- Pumps gas down through a compact turbomolecular pump: at least 70 l/s of nitrogen from a 70 mm inlet. 90,000 rpm, clockwise from above; 100 °C bake; 4,000 a year.
- Heights z from the casing joint, up.
- Seven stators, 0.4 mm sheet, undersides at z 1 to 34 every 5.5. Bore 44.6, vanes 1.7 above the underside; on the top one 36.6 and 3.4.
- Stack bore 70; fixed spider at z 47.
- Steel shaft seat 10.041 to 10.045, z −2.5 to 22; collar below.
- Magnet ring 23 h5 x 9, foot at z 29.15, round an 18 mm post that ends at z 23.5. Nut of 25 above z 43.
- Drag sleeve to carry, 47 outside, top at z −2.5.
- Fixed drag surfaces: bore 60.7, z −5 to −37; cylinder 56.1, top z −7.
- Knocks shift the rotor 0.4 up, 0.3 down, 0.15 sideways. Users notice vibration.

The first blade row decides the pumping speed. From radius 17.8 to 34.5 mm it sweeps 27.4 cm², where nitrogen arrives at 11.8 l/s per cm². That is 324 l/s, so 22% must get through. Its 24 blades stand open at 38°; the seven rows below lie at 20° for compression.

The 60 mm skirt runs at 283 m/s, with a hoop stress of 2,810 × 283² = 225 MPa. 7075-T6 yields near 500.

The blank is turned with a disc for each row, then a five-axis mill cuts the blades. Most are 0.4 mm thick, the inlet blades about 0.7 at the root, which bends as speed untwists them.

Lower rows stand 0.6 mm under stator sheets, so a 0.4 mm jump leaves 0.2. The skirt clears its stators by 0.35 mm outside and 0.25 inside.

The shaft bore is honed to 10.000 to 10.004, for at least 0.037 mm of shrink. Sixteen M2 holes take balancing screws.

The model, in FreeCAD:

```python
"""Rotor."""

import FreeCAD as App
import Part
from FreeCAD import Vector
from math import cos, radians, sin, tan

ENVELOPE_H = 69
EDGE = 0.3
SPIDER_Z = 47
TIP_D = 69
BLADE_T = 0.4
BLADE_ANGLE = 20
ROW_H = 2.5
ROW_GAP = 0.6
INLET_ROOT_T = 0.75  # the wide inlet blades are thicker at the root, which bends as speed untwists them
STATOR_RIM = 1.7
NECK_GAP = 0.5
COARSE, FINE = dict(root=20, vanes=32, angle=35), dict(root=24, vanes=44, angle=23)
STACK_Z = 1
STAGE = 5.5
*FINE_Z, COARSE_Z = [STACK_Z + k * STAGE for k in range(7)]
ROTOR_TOP = SPIDER_Z - 1
COARSE_NECK, FINE_NECK = (s["root"] - STATOR_RIM - NECK_GAP for s in (COARSE, FINE))
SLEEVE_D, SLEEVE_ID, SLEEVE_Z, BELL_Z = 60, 56.6, -36, -2.5
ROWS = [  # top, height, root radius, blades, angle, radius of the neck below
    (ROTOR_TOP, 8, COARSE_NECK, 24, 38, COARSE_NECK),
    (COARSE_Z - ROW_GAP, ROW_H, FINE_NECK, 24, BLADE_ANGLE, FINE_NECK),
    *[(z - ROW_GAP, ROW_H, FINE["root"], 26, BLADE_ANGLE, FINE_NECK) for z in FINE_Z[:0:-1]],
    (STACK_Z - ROW_GAP, ROW_H, SLEEVE_D / 2, 30, BLADE_ANGLE, SLEEVE_D / 2)]
TRIM_Z, TRIM_HOLES, TRIM_D, TRIM_CORE, TRIM_TAP = [FINE_Z[k] + 0.9 for k in (0, 4)], 8, 2, 1.6, 3  # two rows of holes for balancing screws
INNER_SLEEVE_D = 47
SLEEVE_SHRINK = 0.08
CEILING_Z = -6
ADJUSTER_Z = 38
MAGNET_H = 9
MAGNET_OUT = 23
MOUTH_D = 26
PRELOAD_OFFSET = 0.15  # the outer rings stand higher and pull the rotor up with 13 N; a warm rotor adds to it
MAGNET_SHRINK = 0.09  # keeps the brittle outer rings from bursting at full speed and 100 C; fitted with the rotor at 140 C, the rings in liquid nitrogen
MAGNET_Z = ADJUSTER_Z - MAGNET_H
MAGNET_SEAT_R = (MAGNET_OUT - MAGNET_SHRINK) / 2
RECESS_D = 20
RECESS_Z = 22.5
SHAFT_SEAT = 10
AXIS = Vector(0, 0, 1)


def polar(r, angle):
    return r * cos(radians(angle)), r * sin(radians(angle))


def turned(*profiles):
    """A solid of revolution about Z through (radius, z) points."""
    points = [Vector(r, 0, z) for profile in profiles for r, z in profile]
    return Part.Face(Part.makePolygon(points + points[:1])).revolve(Vector(), AXIS, 360)


def drilled(d, depth, tap, tap_depth):
    """A blind hole down from z = 0, with the drill's point and its thread."""
    thread = [(tap / 2, 1), (tap / 2, -tap_depth), (d / 2, -tap_depth)]  # runs out 1 mm above the surface
    return turned([(0, 1)], thread, [(d / 2, -depth), (0, -depth - d / 2 * tan(radians(31)))])


ROTOR_IN = [(MOUTH_D / 2, ROTOR_TOP), (MOUTH_D / 2, ADJUSTER_Z + 1), (MAGNET_SEAT_R + EDGE, ADJUSTER_Z + 1), (MAGNET_SEAT_R, ADJUSTER_Z + 1 - EDGE),
            (MAGNET_SEAT_R, MAGNET_Z + PRELOAD_OFFSET), (RECESS_D / 2, MAGNET_Z + PRELOAD_OFFSET), (RECESS_D / 2, RECESS_Z), (SHAFT_SEAT / 2, RECESS_Z)]
BELL_IN = [(SHAFT_SEAT / 2, BELL_Z + 0.5), (SHAFT_SEAT / 2 + 0.5, BELL_Z), ((INNER_SLEEVE_D - SLEEVE_SHRINK) / 2, BELL_Z),
           ((INNER_SLEEVE_D - SLEEVE_SHRINK) / 2, CEILING_Z), (SLEEVE_ID / 2, CEILING_Z), (SLEEVE_ID / 2, SLEEVE_Z)]


def radial(r, z, count):
    """Places evenly spaced round a cylinder, each with Z outward."""
    outward = App.Placement(Vector(r, 0, z), App.Rotation(Vector(0, 1, 0), 90))
    return [App.Placement(Vector(), App.Rotation(AXIS, 360 * k / count)) * outward for k in range(count)]


# the seam of the tip cylinder lies opposite the blade
tips = Part.makeCylinder(TIP_D / 2, 2 * ENVELOPE_H, Vector(0, 0, -ENVELOPE_H)).rotated(Vector(), AXIS, 180)
floors = [row[0] for row in ROWS[1:]] + [SLEEVE_Z]
stack = []
for (top, h, root, count, angle, neck), floor in zip(ROWS, floors):
    lean, slant = h / tan(radians(angle)) / 2, sin(radians(angle))
    foot, tip = (t / slant / 2 for t in (INLET_ROOT_T if top == ROTOR_TOP else BLADE_T, BLADE_T))
    corners = [Vector(root - 1, -lean - foot, top), Vector(TIP_D / 2 + 1, -lean - tip, top),
               Vector(TIP_D / 2 + 1, -lean + tip, top), Vector(root - 1, -lean + foot, top)]
    fall = Vector(0, *polar(1 / slant, -angle))  # along the blade, for 1 mm of height

    # blades and drum start 1 mm too high and are faced off together
    profile = Part.Face(Part.makePolygon(corners + corners[:1])).translated(fall * -1)
    blade = profile.extrude(fall * (h + 1)).common(tips)
    blades = [blade.rotated(Vector(), AXIS, 360 * k / count) for k in range(count)]
    base = floor if neck == root else top - h
    drum = Part.makeCylinder(root, top + 1 - base, Vector(0, 0, base))
    row = drum.multiFuse(blades).cut(Part.makeCylinder(TIP_D, ENVELOPE_H, Vector(0, 0, top)))
    if neck != root:
        row = row.removeSplitter()
        stack.append(Part.makeCylinder(neck, base - floor, Vector(0, 0, floor)))
    stack.append(row)

rotor = stack[0].multiFuse(stack[1:])
rotor = rotor.cut(turned([(0, ROTOR_TOP)], ROTOR_IN + BELL_IN, [(0, SLEEVE_Z)]))
hole = drilled(TRIM_CORE, TRIM_TAP + 1, TRIM_D, TRIM_TAP)
rotor = rotor.cut([hole.transformed(place.toMatrix()) for z in TRIM_Z for place in radial(FINE_NECK, z, TRIM_HOLES)])

result = rotor
Part.show(result)
```
